Behind a dental mill's fold-down chamber door, this panel frames the opening of a plastic tub.

Datum: x from the machine's left side; s up the door from its middle; depth inward from its outer face.

- Walls to fix to: x = 11.9 and x = 564. Height is s = -166 to 168.
- M4 screws come through the left wall at depth 62, s = -130 and 130, and through the right wall at depth 70, s = 10 and 130. Two more M4 screws pass panel and right wall from the panel's side, at depth 52, s = 40 and 100, and hold the next bay's liner.
- The tub's front lies at depth 43.9. Its mouth is x = 160 to 520, s = -148 to 130, corners R25. A clip-on seal grips panel and 5 mm tub wall together, 7 mm in all; its bulb, 7 mm high when free, starts 0.7 mm in front of the panel and meets the door at depth 36.
- A door arm swings through below s = -15, x = 93.7 to 106.4.
- A lock sits behind: tongue 3 x 16 mm at x = 80, s = 112; fixing holes at x = 98, s = 60 and 123.
- A door pusher's M8 nose: x = 84, s = 157.
- Loads: 100 N pull on the locked door, 55 N from the pusher.
- 300 a year.

The seal sets the thickness: 1.9 mm of sheet and 5 mm of tub make 6.9 mm, which suits its 7 mm grip. The front face lies at depth 42, 6 mm from the door. The seal's clip takes 0.7 mm of that, which leaves the bulb 5.3 mm, so the door presses it by 1.7 mm.

DC01 steel is laser-cut with every opening in one pass, then folded twice and painted. Beyond its bend, the left flange is 28 mm deep and the right one 36 mm. Both point inward and carry pressed-in M4 nuts, because 1.9 mm holds fewer than three threads.

The lock sits beside the left flange, where the sheet is best supported. A 100 N pull acts 64 mm from the bend. If 150 mm of height shares it, the stress is 6,400 / 90 = 71 MPa.

The arm's slot is 18 mm wide and open at the bottom, because the arm needs all the height below s = -15. The lock's slot is 6 x 24 mm, which leaves the tongue 1.5 mm at each side.

The part in CadQuery (millimetres):

```python
"""Chamber fascia."""

import math
import cadquery as cq

CLEARANCE = 4.5  # M4
CLINCH = 5.4  # M4 self-clinching nuts: shank

FRAME_T = 1.9
BEND_R = 2
FRAME_X = 10
FRAME_IN = FRAME_X + FRAME_T
BULKHEAD_X = 564

FIN_S = (-160, -15)
ARM_X = 100  # left face of the chamber door's hinge arm
LINER_DEPTH = (38, 58)
LINER_S = (-166, 168)
FASCIA_DEPTH, CHAMBER_MOUTH, MOUTH_R = 42, ((160, 520), (-148, 130)), 25
FASCIA_SCREWS = [(62, s) for s in (-130, 130)]
FASCIA_BULKHEAD_SCREWS = [(70, s) for s in (10, 130)]
LINER_LEFT_SCREWS = [(sum(LINER_DEPTH) / 2 + 4, s) for s in (40, 100)]
CATCH_S = 157
OPENER = (84, CATCH_S)
LOCK = (80, 112)  # the chamber door's guard lock, behind the fascia, where the tongue enters
LOCK_SLOT = (2.5, 11.5)
LOCK_SCREWS = [(LOCK[0] + 18, LOCK[1] - y) for y in (-11, 52)]


def window(x, z, radius):
    """A cutter for a rounded opening in the web."""
    return (
        cq.Workplane("XZ")
        .center(sum(x) / 2, sum(z) / 2)
        .rect(x[1] - x[0], z[1] - z[0])
        .extrude(-50)
        .edges("|Y")
        .fillet(radius)
    )


def flange(x, side, span, reach):
    """A flange bent inward from the web's edge at x, on its left (side -1) or right (side 1).
    Reach is its straight length."""
    y = FASCIA_DEPTH + bend
    outer, inner = x + side * bend, x + side * BEND_R
    c = math.sqrt(0.5)
    return (
        cq.Workplane("XY", origin=(0, 0, span[0]))
        .moveTo(x, FASCIA_DEPTH)
        .threePointArc((x + side * bend * c, y - bend * c), (outer, y))
        .lineTo(outer, y + reach)
        .lineTo(inner, y + reach)
        .lineTo(inner, y)
        .threePointArc((x + side * BEND_R * c, y - BEND_R * c), (x, FASCIA_DEPTH + FRAME_T))
        .close()
        .extrude(span[1] - span[0])
    )


bend, (low, high) = FRAME_T + BEND_R, LINER_S
left, right = FRAME_IN + bend, BULKHEAD_X - bend

fascia = (
    cq.Workplane("XY", origin=(left, FASCIA_DEPTH, low))
    .box(right - left, FRAME_T, high - low, centered=False)
    .union(flange(left, -1, (low + 20, high - 10), 28))
    .union(flange(right, 1, (-5, high - 10), 36))
)

# openings in the web
lock_x, lock_z = LOCK_SLOT[0] + 0.5, LOCK_SLOT[1] + 0.5
fascia = (
    fascia.cut(window(*CHAMBER_MOUTH, MOUTH_R))
    .cut(window((ARM_X - 9, ARM_X + 9), (low - 10, FIN_S[1] + 4), 3))
    .cut(window((LOCK[0] - lock_x, LOCK[0] + lock_x), (LOCK[1] - lock_z, LOCK[1] + lock_z), 1))
    .cut(cq.Workplane("XZ").pushPoints([OPENER]).circle(8.3 / 2).extrude(-50))
    .cut(cq.Workplane("XZ").pushPoints(LOCK_SCREWS).circle(CLEARANCE / 2).extrude(-50))
)

# screw and nut holes in the flanges
left_flange = cq.Workplane("YZ", origin=(FRAME_X, 0, 0))
right_flange = cq.Workplane("YZ", origin=(BULKHEAD_X - 5, 0, 0))
fascia = (
    fascia.cut(right_flange.pushPoints(LINER_LEFT_SCREWS).circle(CLEARANCE / 2).extrude(10))
    .cut(left_flange.pushPoints(FASCIA_SCREWS).circle(CLINCH / 2).extrude(9))
    .cut(right_flange.pushPoints(FASCIA_BULKHEAD_SCREWS).circle(CLINCH / 2).extrude(10))
)

result = fascia
```
